- Drives the roll axis of a robot's forearm from a servo motor through one pair of spur gears.
- Datum: the motor's flange face; distances run along the shaft, away from the motor.
- Motor shaft: 28 mm, ending at 45 mm, with an 8 mm key and a 35 mm shoulder at 5 mm.
- Driven gear: 52 teeth, module 2.5, 22 mm wide, from 105 to 127 mm, with its axis 100 mm away.
- A needle bearing for a 20 mm journal sits in a wall beyond the gear, from 153 to 169 mm.
- Another gear, 135 mm across, also with 52 teeth of module 2.5, turns on the driven gear's axis between 55 and 77 mm. Keep clear of it once in place.
- It goes in with the motor through a 110 mm hole.
- Torque 21 N m, peak 52 N m, reversing; about 3,100 rpm.
- Runs in grease; 200 a year.

The teeth sit 116 mm from the motor, 71 mm past the end of its shaft. Peak tooth force is 52 / 0.035 = 1,500 N, too far out to leave hanging, so the pinion runs on into the needle bearing.

- **Teeth:** 100 mm centres with 52 teeth leave 28. The face is 26 mm, 2 mm more than the gear at each end. The 75 mm tip passes the 110 mm hole. It then overlaps the neighbouring gear by 5 mm, so the teeth are turned into that gear's gaps and slid through.
- **Nose:** 20 h6, 19.987 to 20.000 mm, from 150 to 168 mm. The needles run directly on it. With the 0.04 mm of play of a plain located shaft it would be 19.96 mm, at least 0.027 mm too small for them.
- **Shank:** 48 mm, which leaves 8.5 mm to the neighbouring gear and 10 mm of wall round the bore.
- **Bore:** 28 mm, blind, with a keyway. The end face meets the motor's shoulder at 5 mm, and an M6 set screw holds the pinion on the shaft.

It is turned from 16MnCr5 bar, slotted and hobbed. The keyway stops at 46 mm, where the solid wall of a plain blind bore would leave the slotting tool nowhere to run out. So the bore has a groove 36 mm in diameter from 46 to 52 mm; 6 mm of wall stays round it. Teeth and nose are case hardened, because both carry rolling contact; nose and bore are then ground.

The part in build123d (millimetres):

```python
"""J4 pinion. The motor's flange face is z = 0 and +z points into the motor, so the brief's distances are negative here."""

import math
from typing import NamedTuple
from build123d import *

LEAD = 1
SNUG = 0.012
PLAY = 0.04
NEEDLE_PLAY = 0.01  # for needles that run directly on a 20 mm journal: h6, 19.987 to 20.000
MODULE, BACKLASH = 2.5, 0.15
PINION_TEETH = 18
CENTRE_TEETH = 140
WHEEL_TEETH = 46
WRIST_PINION_TEETH = 28
SHAFT_GEAR_TEETH = 52
J6_GEAR_TEETH = 32
LONG_REACH, SHORT_REACH, PINION_FACE = 327, 215, 32  # from the motor's flange to the pinion's end
BOSS_TOP = 106
PINION_NEEDLES = (55, 68, 25)
NEEDLES = (20, 26, 16)
J4_NOSE = (-168, -150)
WRIST_REACH = {"J4": 129, "J5": 79, "J6": 48}
CIRCLIPS = {75: (78, 2.5, 6.5), 52: (55, 2, 4.5)}  # DIN 472, by the bore: groove, thickness, width
THREADS = {3: (0.5, 3.4, 6.5), 4: (0.7, 4.5, 8), 5: (0.8, 5.5, 10), 6: (1, 6.6, 11), 8: (1.25, 9, 15), 10: (1.5, 11, 18), 12: (1.75, 13.5, 20), 16: (2, 17.5, 26), 20: (2.5, 22, 33)}


def frame(origin, z, x):
    return Location(Plane(origin, x_dir=x, z_dir=z))


def far(x, y, z):
    return frame((x, y, z), (0, 1, 0), (1, 0, 0))


def near(x, y, z):
    return frame((x, y, z), (0, -1, 0), (1, 0, 0))


def down(x, y, z):
    return frame((x, y, z), (0, 0, -1), (1, 0, 0))


def lift(z):
    return Pos(0, 0, z)


def polar(r, angle, x=0, y=0):
    return x + r * math.cos(math.radians(angle)), y + r * math.sin(math.radians(angle))


def rectangle(x0, x1, y0, y1, r=0):
    return (x0, y0, r), (x1, y0, r), (x1, y1, r), (x0, y1, r)


def closed(runs):
    """The face inside arcs (three points) and corners (one point), joined by straight lines."""
    edges = []
    for run, after in zip(runs, [*runs[1:], runs[0]]):
        if len(run) == 3:
            edges.append(Edge.make_three_point_arc(*run))
        if (after[0] - run[-1]).length > 1e-6:
            edges.append(Edge.make_line(run[-1], after[0]))
    face = Face(Wire(edges))
    return face if face.normal_at().Z > 0 else closed([run[::-1] for run in runs[::-1]])


def outline(corners):
    """A polygon; a corner's third number is its radius."""
    points, runs = [Vector(*c[:2]) for c in corners], []
    for k, corner in enumerate(corners):
        here, r = points[k], corner[2] if len(corner) > 2 else 0
        a, b = (points[k - 1] - here).normalized(), (points[(k + 1) % len(points)] - here).normalized()
        half = math.radians(a.get_angle(b)) / 2
        runs.append([here + a * (r / math.tan(half)), here + (a + b).normalized() * (r / math.sin(half) - r), here + b * (r / math.tan(half))] if r else [here])
    return closed(runs)


def barrel(at, d, z0, z1, d1=None, mode=Mode.ADD):
    """A cylinder along the z of a frame, or a cone that ends at d1."""
    with Locations(at * lift(z0)):
        if d1 is None:
            Cylinder(d / 2, z1 - z0, align=(Align.CENTER, Align.CENTER, Align.MIN), mode=mode)
        else:
            Cone(d / 2, d1 / 2, z1 - z0, align=(Align.CENTER, Align.CENTER, Align.MIN), mode=mode)


def prism(at, shape, z0, z1, draft=0, mode=Mode.ADD):
    """An outline extruded along the z of a frame; with draft it narrows from z0 to z1."""
    solid = extrude(shape if isinstance(shape, Face) else outline(shape), abs(z1 - z0), taper=draft, mode=Mode.PRIVATE)
    add((solid if z1 > z0 else solid.mirror(Plane.XY)).moved(at * lift(z0)), mode=mode)


def profile(outside, inside=(), edge=0.5):
    """Half the section of a turned piece, from lengths (diameter, from, to) outside and inside, its edges chamfered."""
    start, end = outside[0][1], outside[-1][2]
    bore = [(d / 2, z) for d, z0, z1 in inside for z in (z0, z1)]
    bore = [*([(0, start), (0, bore[0][1])] if bore[0][1] > start else []), *bore, *([(0, bore[-1][1]), (0, end)] if bore[-1][1] < end else [])] if bore else [(0, start), (0, end)]
    sharp, points = [Vector(*p) for p in [(d / 2, z) for d, z0, z1 in outside for z in (z0, z1)] + bore[::-1]], []
    for k, here in enumerate(sharp):
        a, b = sharp[k - 1] - here, sharp[(k + 1) % len(sharp)] - here
        size = min(edge, a.length / 2.5, b.length / 2.5)
        points += [here + a.normalized() * size, here + b.normalized() * size] if here.X and a.cross(b).Z < 0 and size >= 0.3 else [here]
    return [(round(p.X, 3), round(p.Y, 3)) for p in points]


def turn(points, at=Location(), mode=Mode.ADD):
    revolve(outline(points).moved(at * near(0, 0, 0)), Axis(at), mode=mode)


class Drilled(NamedTuple):
    """A hole that goes down from a frame: plain, tapped, countersunk, flat-bottomed or reamed."""

    at: Location
    d: float
    depth: float
    tap: int = 0
    thread: float = 0
    sink: float = 0
    kind: str = "drill"


def tapped(at, m, thread, depth=None):
    pitch = THREADS[m][0]
    return Drilled(at, round(m - pitch + 0.001, 1), depth or thread + 3 * pitch, m, thread)


def drill(holes):
    tools = []
    for hole in holes:
        wall = [(hole.tap / 2, 0), (hole.tap / 2, -hole.thread)] if hole.tap else [(hole.sink / 2, 0), (hole.d / 2, (hole.d - hole.sink) / 2)] if hole.sink else [(hole.d / 2, 0)]
        if hole.thread < hole.depth:
            wall += [*([(hole.d / 2, -hole.thread)] if hole.tap else []), (hole.d / 2, -hole.depth)]
        tools.append(Solid.revolve(outline([(0, 0.5), (wall[0][0], 0.5), *wall, (0, -hole.depth)]).moved(near(0, 0, 0)), 360, Axis.Z).moved(hole.at))
    add(tools, mode=Mode.SUBTRACT)


class Screws(NamedTuple):
    """A set of screws. The frame lies in the joint and looks toward the heads; grip is what they clamp, sunk the depth of their counterbores."""

    m: int
    length: int
    grip: float
    at: Location
    spots: tuple
    sunk: float = 0
    head: str = "ISO4762"

    def moved(self, place):
        return self._replace(at=place * self.at)

    def within(self, place):
        return self.moved(place.inverse())

    def frames(self, z=0):
        return [self.at * Pos(x, y, z) for x, y in self.spots]

    def clear(self, past=0):
        _, hole, bore = THREADS[self.m]
        through = [Drilled(at, hole, self.grip + self.sunk + past, sink=2.24 * self.m * (self.head == "ISO10642")) for at in self.frames(self.grip + self.sunk)]
        return through + [Drilled(at, bore, self.sunk, kind="flat") for at in self.frames(self.grip + self.sunk) if self.sunk]

    def tapped(self, through=None):
        return [tapped(at, self.m, through or math.ceil(self.length - self.grip + 2 * THREADS[self.m][0]), through) for at in self.frames()]


def keyway(width, reach, z0, z1, at=Location()):
    """A slotted keyway toward +x, JS9: its flanks seat on the key."""
    prism(at, rectangle(0, reach, -width / 2, width / 2), z0, z1, mode=Mode.SUBTRACT)


def flank(module, teeth, r):
    """Half the angle that an involute tooth takes at radius r."""
    pitch = module * teeth / 2
    base = pitch * math.cos(math.radians(20))
    involute = lambda radius: math.tan(angle := math.acos(min(1, base / radius))) - angle
    return math.degrees(math.pi / 2 / teeth - BACKLASH / 2 / pitch + involute(pitch) - involute(r))


def tip_d(teeth):
    return MODULE * (teeth + 2)


def cut_teeth(teeth, z0, z1):
    """Involute spur teeth, one of them on +x."""
    root, tip, base = MODULE * (teeth / 2 - 1.25), tip_d(teeth) / 2 + 0.3, MODULE * teeth / 2 * math.cos(math.radians(20))
    start = max(root, base)
    side = [(r, flank(MODULE, teeth, r)) for r in (start, start + 0.42 * (tip - start), tip)]
    foot, runs = [(root, side[0][1])] * (start > root), []
    for middle in (360 * k / teeth for k in range(teeth)):
        rising, falling = ([Vector(*polar(r, middle + way * a)) for r, a in foot + side] for way in (-1, 1))
        runs += [*([p] for p in rising[:-3]), rising[-3:], falling[:-4:-1], *([p] for p in falling[:-3])]
    prism(HERE, Face(Wire.make_circle(tip + 2), [closed(runs).outer_wire()]), z0, z1, mode=Mode.SUBTRACT)


CENTRE_GEAR, WHEEL, WHEEL_BORE = (177, 205), (160, 188), 80  # along their reducers


class Motor(NamedTuple):
    """An AC servo motor: its square, pilot, bolt circle, flange thickness, shaft, key width, body length, and the shoulder on its shaft (diameter, how far it stands out)."""

    side: float
    pilot_d: float
    pcd: float
    flange_t: float
    shaft: tuple
    key: float
    length: float
    shoulder: tuple


ARM_MOTOR = Motor(180, 114.3, 200, 20, (35, 50), 10, 340, (42, 6))
WRIST_MOTOR = Motor(130, 110, 145, 12, (28, 45), 8, 375, (35, 5))
HERE = Location()
END_GAP = 1  # the J5 pinion's bore runs past the shaft's end, so that the end screw clamps it on the shaft's shoulder
END_SCREW = Screws(10, 25, 6 + END_GAP, down(0, 0, -WRIST_MOTOR.shaft[1]), ((0, 0),))


class Turned(NamedTuple):
    """A turned piece: its lengths (diameter, from, to) outside and inside, and the chamfer on its edges."""

    outside: tuple
    inside: tuple = ()
    edge: float = 0.5

    def section(self):
        return profile(*self)


class Gear(NamedTuple):
    """A spur gear: blank, teeth, where they lie, its keyway (width, reach, from, to), its set screw (size, z), its journal and the bore that has a circlip."""

    blank: Turned
    teeth: int
    face: tuple
    keyway: tuple = ()
    set_screw: tuple = ()
    journal: tuple = ()
    circlip: int = 0

    def groove(self):
        """The circlip's groove (diameter, from, to), behind the bearing."""
        d, t, _ = CIRCLIPS[self.circlip]
        return d, self.face[0] - t - 0.15, self.face[0]

    def holes(self):
        if not self.set_screw:
            return []
        (m, z), d = self.set_screw, self.blank.outside[-1][0]
        return [tapped(far(0, d / 2, z), m, d / 2 - 8, d / 2 - 8)]


def arm_pinion(reach):
    end = -reach
    journal = (PINION_NEEDLES[0] - PLAY, end + 54, end + BOSS_TOP - 6)  # the needles and the seal run on it
    blank = Turned(((tip_d(PINION_TEETH), end, end + PINION_FACE), (38, end + PINION_FACE, journal[1]), journal, (60, journal[2], -6)), ((ARM_MOTOR.shaft[0], -58, -6),), LEAD)
    return Gear(blank, PINION_TEETH, (end, end + PINION_FACE), (ARM_MOTOR.key, 20.8, -48, -6), (8, -28), journal)


def nosed_pinion(reach):
    end, journal = -reach, (NEEDLES[0] - NEEDLE_PLAY, *J4_NOSE)
    bore, groove = WRIST_MOTOR.shaft[0], (36, -52, -46)  # the keyway's slotting tool runs out into the groove
    blank = Turned((journal, (28, J4_NOSE[1], end), (tip_d(WRIST_PINION_TEETH), end, end + 26), (48, end + 26, -5)), ((bore, -56, groove[1]), groove, (bore, groove[2], -5)), LEAD)
    return Gear(blank, WRIST_PINION_TEETH, (end, end + 26), (WRIST_MOTOR.key, 17.3, -46, -5), (6, -13), journal)


def wrist_pinion(reach):
    end, step = -reach, -WRIST_MOTOR.shaft[1] - END_GAP
    inside = ((36, end, step), (WRIST_MOTOR.shaft[0], step, -5)) if end < step - END_SCREW.grip else ((WRIST_MOTOR.shaft[0], end, -5),)
    blank = Turned(((tip_d(WRIST_PINION_TEETH), end, end + 26), (48, end + 26, -5)), inside)
    return Gear(blank, WRIST_PINION_TEETH, (end, end + 26), (WRIST_MOTOR.key, 17.3, end, -5), (6, -13))


def plain_gear(teeth, face, bore, key):
    return Gear(Turned(((tip_d(teeth), *face),), ((bore, *face),)), teeth, face, (key, bore / 2 + 4, *face))


GEARS = {
    "long pinion": arm_pinion(LONG_REACH),
    "short pinion": arm_pinion(SHORT_REACH),
    **{f"{axis} pinion": (nosed_pinion if axis == "J4" else wrist_pinion)(reach) for axis, reach in WRIST_REACH.items()},
    "centre gear": plain_gear(CENTRE_TEETH, CENTRE_GEAR, 150, 20),
    "wheel": plain_gear(WHEEL_TEETH, WHEEL, WHEEL_BORE, 14),
    "J4 gear": Gear(Turned(((90, -107, -100), (tip_d(SHAFT_GEAR_TEETH), -100, -78), (84, -78, -52), (75, -52, -50)), ((75 - SNUG, -107, -84), (65 - SNUG, -84, -50))), SHAFT_GEAR_TEETH, (-100, -78), (8, 34.8, -107, -50), circlip=75),
    "J5 gear": Gear(Turned(((66, -156, -150), (tip_d(SHAFT_GEAR_TEETH), -150, -128), (62, -128, -102), (54, -102, -100)), ((52 - SNUG, -156, -135), (45 - SNUG, -135, -100))), SHAFT_GEAR_TEETH, (-150, -128), (8, 24.8, -156, -100), circlip=52),
    "J6 gear": Gear(Turned(((tip_d(J6_GEAR_TEETH), -181, -159), (42, -159, -152), (33, -152, -150)), ((25 - SNUG, -181, -150),)), J6_GEAR_TEETH, (-181, -159), (8, 14.8, -181, -150)),
}
name = "J4 pinion"
ways = ()

spec = GEARS[name]
with BuildPart() as gear:
    turn(spec.blank.section())
    cut_teeth(spec.teeth, spec.face[0] - 1, spec.face[1] + 1)
    keyway(*spec.keyway)
    if spec.set_screw or ways:
        drill([*spec.holes(), *ways])
    if spec.circlip:
        barrel(HERE, *spec.groove(), mode=Mode.SUBTRACT)

result = gear.part
```
